- This is the fixed core of a small outrunner motor: it joins the motor to the craft's arm, and carries the stator outside and the bearings inside.
- Datum: mounting face at z = 0, on the motor's axis.
- Arm: four M2 screws on a 9 mm circle come up from below and reach 2 mm above the face.
- Bearings: two, 2 x 4 x 2 mm, with their outer ends at z = 0 and z = 8.4.
- Stator: bore 5.04 mm, 3.6 mm high, underside at z = 3.9. Its wires cross over from z = 2.6, at 4 to 4.5 mm from the axis; its leads leave between two screws.
- Loads: 3 N of thrust, 15.5 mN m of torque, 40,000 rpm, and crashes.
- Air gap to the rotor: only 0.2 mm, so the bearings must run true to the stator.
- 2,000 a year.

With an air gap of 0.2 mm, concentricity decides how this is made. The feet are milled on the end of a bar; then the mounting face, both bearing seats and the tube are cut in one chucking. The material is 7075-T6, for strong threads in short feet.

The tube is 5 mm outside, with seats of 3.99 mm for a light press, which leaves a 0.5 mm wall. Between the seats the bore narrows to 3.2 mm, and the step sets the bearings' distance. A 5.8 mm shoulder stops the stator at z = 3.9.

Four round feet of 1.7 mm radius form a cross, with gaps for the leads and for air. They are 2.2 mm high: enough for the 2 mm of screw, and still 0.4 mm under the wires. Small chamfers lead the bearings and stator in.

The model, in build123d:

```python
"""Motor base. Four tapped feet and the tube that carries the stator outside and the bearings inside."""

from math import atan2, asin, cos, hypot, radians, sin, sqrt
from build123d import *

M2 = 2
MOTOR_PCD = 9                                    # micro motor standard, 4 x M2 on 9
FOOT_R, FOOT_H = 1.7, 2.2
BASE_WAIST_R, BASE_BLEND_R = 3.2, 1.6
SHOULDER_D, TUBE_D, TUBE_H, STEP_BORE = 5.8, 5, 8.4, 3.2
BEARING_D = 4
BEARING_H = 2
BEARING_SEAT_D = BEARING_D - 0.01                # a light press
STATOR_Z = 3.9
LEAD_IN = 0.1
ON_BED = (Align.CENTER, Align.CENTER, Align.MIN)
CORNERS = [(1, -1), (-1, -1), (1, 1), (-1, 1)]   # the signs of x and y for the four feet
F = MOTOR_PCD / 2 / sqrt(2)
FEET = [(sx * F, sy * F) for sx, sy in CORNERS]


def polar(r, angle):
    return r * cos(radians(angle)), r * sin(radians(angle))


def contour(rounds):
    """The face inside a line that runs anticlockwise, like a belt, round circles (x, y, r). A negative r is a hollow."""
    runs = []
    for (x0, y0, r0), (x1, y1, r1) in zip(rounds, rounds[1:] + rounds[:1]):
        way = atan2(y1 - y0, x1 - x0) - asin((r1 - r0) / hypot(x1 - x0, y1 - y0))
        out = Vector(sin(way), -cos(way))
        runs.append((Vector(x0, y0) + out * r0, Vector(x1, y1) + out * r1))
    edges = []
    for (start, end), (following, _) in zip(runs, runs[1:] + runs[:1]):
        edges += [Edge.make_line(start, end), Edge.make_tangent_arc(end, end - start, following)]
    return Face(Wire(edges))


star = [r for k in range(4) for r in ((*polar(BASE_WAIST_R + BASE_BLEND_R, 90 * k), -BASE_BLEND_R), (*polar(MOTOR_PCD / 2, 90 * k + 45), FOOT_R))]
with BuildPart() as base:
    extrude(contour(star), amount=FOOT_H, dir=(0, 0, 1))
    Cylinder(SHOULDER_D / 2, STATOR_Z, align=ON_BED)
    Cylinder(TUBE_D / 2, TUBE_H, align=ON_BED)
    Hole(STEP_BORE / 2)
    with Locations((0, 0, 0), (0, 0, TUBE_H - BEARING_H)):
        Cylinder(BEARING_SEAT_D / 2, BEARING_H, align=ON_BED, mode=Mode.SUBTRACT)
    rims = base.edges().filter_by(GeomType.CIRCLE).group_by(Axis.Z)
    chamfer([*rims[-1], *(e for e in rims[0] if e.is_closed)], LEAD_IN)
    with Locations(*FEET):
        Hole(M2 / 2)

result = base.part
```
